Housing for one small gear stage inside a robot's forearm.

- It stands on a milled floor 110 mm wide, in a room 114 mm wide and 85 mm high whose upper corners are rounded.
- The room's cover has a screw boss on each side, 18 mm across and centred 23 mm ahead of the motor's face. From 54.8 mm above the floor upward, these bosses reach in to 52 mm from the middle plane.
- Motor at the rear: axis on the room's middle plane, 32.5 mm above the floor; flange 60 mm square, pilot 50, four M4 on 70 mm, shaft 30 mm long with a 26 mm pinion.
- Driven shaft: parallel, 27 mm to one side at the same height, leaving at the front. Its wheel is 32 mm across and lies 13 to 23 mm from the motor's face.
- The shaft's bearing comes in a pressed bush, 36 mm across and 10 mm long.
- The far end of the shaft runs in another mount, so position must repeat after removal.
- Gears run in grease that must not reach the motor's cables.
- Peak motor torque 2.5 N m. 60 a year.

Two accurate bores 27 mm apart and a closed grease room suit a block milled from 6061. At 60 a year a casting would need a pattern and the same machining.

The block is 108 mm wide, 65 mm high and 43 mm thick. The pinion's 30 mm bore enters from the rear and the wheel's 34 mm bore from the front. They overlap, and that opening is where the gears mesh. Each stops short of the opposite face, leaving 11.5 and 6 mm of wall. The motor's pilot is sunk 4 mm into the thinner one, so 2 mm is left where it overlaps the wheel's bore. The motor with its O-ring shuts the rear, and the bush with a sealed bearing shuts the front. An M6 port on top takes the grease.

Four M5 screws pass down through side ears that end 16 mm below the top, so their heads pass 0.8 mm under the bosses of the cover's screws. Two 4 mm dowels repeat the position. One has a round seat and the other a slot, so the spacing of the holes can't jam them.

CAD program (CadQuery, mm):

```python
"""Gear block. The origin is the robot's wrist centre, with x forward and z up: the floor is at z = 38, the motor's face at x = -358 and the room's middle plane at y = 0."""

import cadquery as cq

TAP_DRILL = {4: 3.3}
CLEARANCE = {5: 5.5}
LEAD = 0.5
FIT = 0.02
GLAND = (2, 1.15)
SLOT_PLAY = 0.5


def centres(a, b):
    return a[0] * (a[1] + b[1]) / 2


MOTOR_PILOT, MOTOR_PCD = 50, 70
MOTOR_PINION = (1, 24)  # module, teeth
FOREARM_FLOOR = 38
SPUR_WHEEL = (1, 30)
HYPOID_OFFSET = 27
HYPOID_R = 6.5
ADDENDUM = 1
J6_RING_Z = 106
J6_PINION_AT = (-HYPOID_OFFSET, J6_RING_Z + ADDENDUM - HYPOID_R)
SHAFT_AT = (J6_PINION_AT[0], J6_PINION_AT[1] - centres(SPUR_WHEEL, SPUR_WHEEL))
J6_MOTOR_AT = (SHAFT_AT[0] + centres(MOTOR_PINION, SPUR_WHEEL), SHAFT_AT[1])
GEAR_BLOCK_X = (-358, -315)
STAND_FOOT, STAND_WIDE, STAND_TOP, EAR_TOP, EAR_BOLT = 108, 89, 103, 87, 49.5  # gear block
STAND = [
    (STAND_FOOT / 2, FOREARM_FLOOR),
    (STAND_FOOT / 2, EAR_TOP),
    (STAND_WIDE / 2, EAR_TOP),
    (STAND_WIDE / 2, STAND_TOP),
    (-STAND_WIDE / 2, STAND_TOP),
    (-STAND_WIDE / 2, EAR_TOP),
    (-STAND_FOOT / 2, EAR_TOP),
    (-STAND_FOOT / 2, FOREARM_FLOOR),
]
FLOOR_DOWEL = (4, 12)
DOWEL_X, DOWEL_Y = -337, 44


def bore(x, at, profile):
    """A solid of revolution about x from (place along x, radius)."""
    return (
        cq.Workplane("XY", origin=(x, *at))
        .polyline([(0, 0), *profile, (profile[-1][0], 0)])
        .close()
        .revolve(360, (0, 0, 0), (1, 0, 0))
    )


block = (
    cq.Workplane("YZ", origin=(GEAR_BLOCK_X[0], 0, 0))
    .polyline(STAND)
    .close()
    .extrude(GEAR_BLOCK_X[1] - GEAR_BLOCK_X[0])
)

# the motor's bore, with the step for an O-ring at its mouth and the lead-in under it
pilot_r = MOTOR_PILOT / 2
motor_bore = bore(GEAR_BLOCK_X[0], J6_MOTOR_AT, [
    (0, pilot_r + GLAND[0]),
    (GLAND[1], pilot_r + GLAND[0]),
    (GLAND[1], pilot_r + LEAD),
    (GLAND[1] + LEAD, pilot_r),
    (4, pilot_r),
    (4, 15),
    (31.5, 15),
])
shaft_bore = bore(GEAR_BLOCK_X[1], SHAFT_AT, [
    (0, 18 + LEAD),
    (-LEAD, 18),
    (-10, 18),
    (-10, 17),
    (-37, 17),
])
block = block.cut(motor_bore).cut(shaft_bore)

# bolts through the ears
ear_holes = (
    cq.Workplane("XY", origin=(0, 0, FOREARM_FLOOR))
    .pushPoints([(x, y) for x in (-351, -330) for y in (-EAR_BOLT, EAR_BOLT)])
    .circle(CLEARANCE[5] / 2)
    .extrude(EAR_TOP - FOREARM_FLOOR)
)
block = block.cut(ear_holes)

# the motor's M4 threads and their tap drills
for d, depth in ((4, 10), (TAP_DRILL[4], 12)):
    taps = (
        cq.Workplane("YZ", origin=(GEAR_BLOCK_X[0], *J6_MOTOR_AT))
        .polarArray(MOTOR_PCD / 2, 45, 360, 4)
        .circle(d / 2)
        .extrude(depth)
    )
    block = block.cut(taps)

# M6 port into the motor's bore
port = (
    cq.Workplane("XY", origin=(-340, J6_MOTOR_AT[0], STAND_TOP))
    .circle(6 / 2)
    .extrude(-19)
)
block = block.cut(port)

# One dowel locates the piece, and the other only clocks it.
dowel_depth = FLOOR_DOWEL[1] / 2 + 0.5
dowel_seat = (
    cq.Workplane("XY", origin=(DOWEL_X, -DOWEL_Y, FOREARM_FLOOR))
    .circle(FLOOR_DOWEL[0] / 2)
    .extrude(dowel_depth)
)
slot_width = FLOOR_DOWEL[0] + FIT
dowel_slot = (
    cq.Workplane("XY", origin=(DOWEL_X, DOWEL_Y, FOREARM_FLOOR))
    .slot2D(2 * SLOT_PLAY + slot_width, slot_width, 90)
    .extrude(dowel_depth)
)
block = block.cut(dowel_seat).cut(dowel_slot)

result = block
```
